We need the stiff member along each side of a prosthetic hand's leather cuff; it carries the wrist hinge. Datum: the wrist axis at the cuff's outer face, 27 mm from the arm's midplane. From there the face splays 3.3° outward toward the elbow.

Five 5 mm barrels, 7 mm long, come through the 2 mm leather at 24.5, 45, 65.5, 86 and 106.5 mm. A strap plate, 28 mm wide and 1 mm thick, lies under the second and the fifth. At the hinge a steel spacer, 8 mm across and 3 mm long, sits square to the wrist axis from 29.5 mm off the midplane. The bolt head inside it is 9.5 mm across and 2.75 mm high; an ear of 9 mm radius swings outside. Up to three loose ends of 2 mm line per side need stowing.

Load: 165 N lengthwise and 3.25 N m of up-and-down bending. Sweat and rain. One design for both sides, 40 a year.

The bending acts in the vertical plane, so the bar is taller than it is thick: 16 × 6.5 mm. It is ABS, printed solid on its edge, which stands the hinge face and the plates' beds upright.

The beds are 1 mm deep and keep the strap plates square; the front one is 28.4 mm wide, and the rear one runs out at the bar's end. Four upright 2.3 mm holes between the barrels take the loose line ends. Behind the hinge, the weakest section is where one crosses a bed, with 1.6 mm of plastic on either side: 3.2 × 16² / 6 = 137 mm³, so 3.25 N m gives 24 MPa. The 165 N adds 165 / (3.2 × 16) = 3 MPa, which makes 27 MPa, against about 40 MPa for ABS.

The spacer's seat is reamed to 7.95 mm for a 0.05 mm press. The outer face there is cut flush with the spacer and square to the wrist axis, and the bolt head sits in a pocket 2.5 mm deep and stands 0.25 mm proud of it, well short of the leather's 2 mm. Top and bottom are alike, so the bar turns over for the other side.

The model, in CadQuery:

```python
"""Side bar. Origin on the inner face at the wrist axis; the same bar serves left and right."""

import cadquery as cq

BARREL_HOLE = 5.3
LEAD_IN = 0.4  # at the mouths of the bores
EAR_R = 9
BAR_IN, BAR_T, BAR_H, BAR_L, BAR_SPLAY = 27, 6.5, 16, 121, 3.3
BAR_SCREWS = [24.5 + 20.5 * i for i in range(5)]
TUCK_HOLES = [(a + b) / 2 for a, b in zip(BAR_SCREWS, BAR_SCREWS[1:])]
BOLT_SEAT = 29.5
BOLT_HEAD = (9.5, 2.75)
SPACER_D = 8
SPACER_L = 3
PRESS = 0.05  # the spacer is this much larger than its reamed seat
SPACER_SEAT = SPACER_D - PRESS
BAR_FACE = BOLT_SEAT + SPACER_L
KEEPER_T = 1
KEEPER_W = 28
KEEPER_Y = BAR_SCREWS[1], BAR_SCREWS[4]
KEEPER_BED = KEEPER_W + 0.4
TUCK_X = (KEEPER_T + BAR_T) / 2  # the holes for the spare tendon ends stand midway between the keepers' beds and the bar's outer face
LINE_HOLE = 2.3


def mouths(part, diameter):
    """The round edges at which bores of this diameter leave flat faces."""
    return part.edges("%CIRCLE").filter(lambda e: abs(2 * e.radius() - diameter) < 0.01)


bar = (
    cq.Workplane("YZ")
    .moveTo(0, BAR_H / 2)
    .lineTo(BAR_L, BAR_H / 2)
    .lineTo(BAR_L, -BAR_H / 2)
    .lineTo(0, -BAR_H / 2)
    .threePointArc((-BAR_H / 2, 0), (0, BAR_H / 2))
    .close()
    .extrude(BAR_T)
)
bar = bar.cut(
    cq.Workplane("YZ")
    .pushPoints([(y, 0) for y in BAR_SCREWS])
    .circle(BARREL_HOLE / 2)
    .extrude(BAR_T)
)
bar = bar.cut(
    cq.Workplane("XY")
    .pushPoints([(TUCK_X, y) for y in TUCK_HOLES])
    .circle(LINE_HOLE / 2)
    .extrude(BAR_H / 2, both=True)
)

# beds that keep the strap keepers square; the rear one runs out at the bar's end
for y, length in zip(KEEPER_Y, (KEEPER_BED, BAR_L)):
    bed = cq.Workplane("XY").box(2 * KEEPER_T, length, BAR_H, centered=(True, False, True))
    bar = bar.cut(bed.translate((0, y - KEEPER_BED / 2, 0)))

# seat of the spacer, square to the wrist axis; the bolt's head is sunk away from the skin
bolt_seat = cq.Workplane("YZ", origin=(BOLT_SEAT, 0, 0))
bar_face = cq.Workplane("YZ", origin=(BAR_FACE, 0, 0))
for tool in (
    bolt_seat.circle(SPACER_SEAT / 2).extrude(1.5 * BAR_T, both=True),
    bolt_seat.circle(BOLT_HEAD[0] / 2 + 0.25).extrude(-BAR_T),
    bar_face.rect(2 * EAR_R + 2, 2 * BAR_H).extrude(BAR_T),
):
    bar = bar.cut(tool.translate((-BAR_IN, 0, 0)).rotate((0, 0, 0), (0, 0, 1), BAR_SPLAY))

bar = mouths(bar, BARREL_HOLE).filter(lambda e: e.Center().x < BAR_T / 2).chamfer(LEAD_IN)
bar = mouths(bar, SPACER_SEAT).sort(lambda e: e.Center().x)[-1].chamfer(LEAD_IN)

result = bar
```
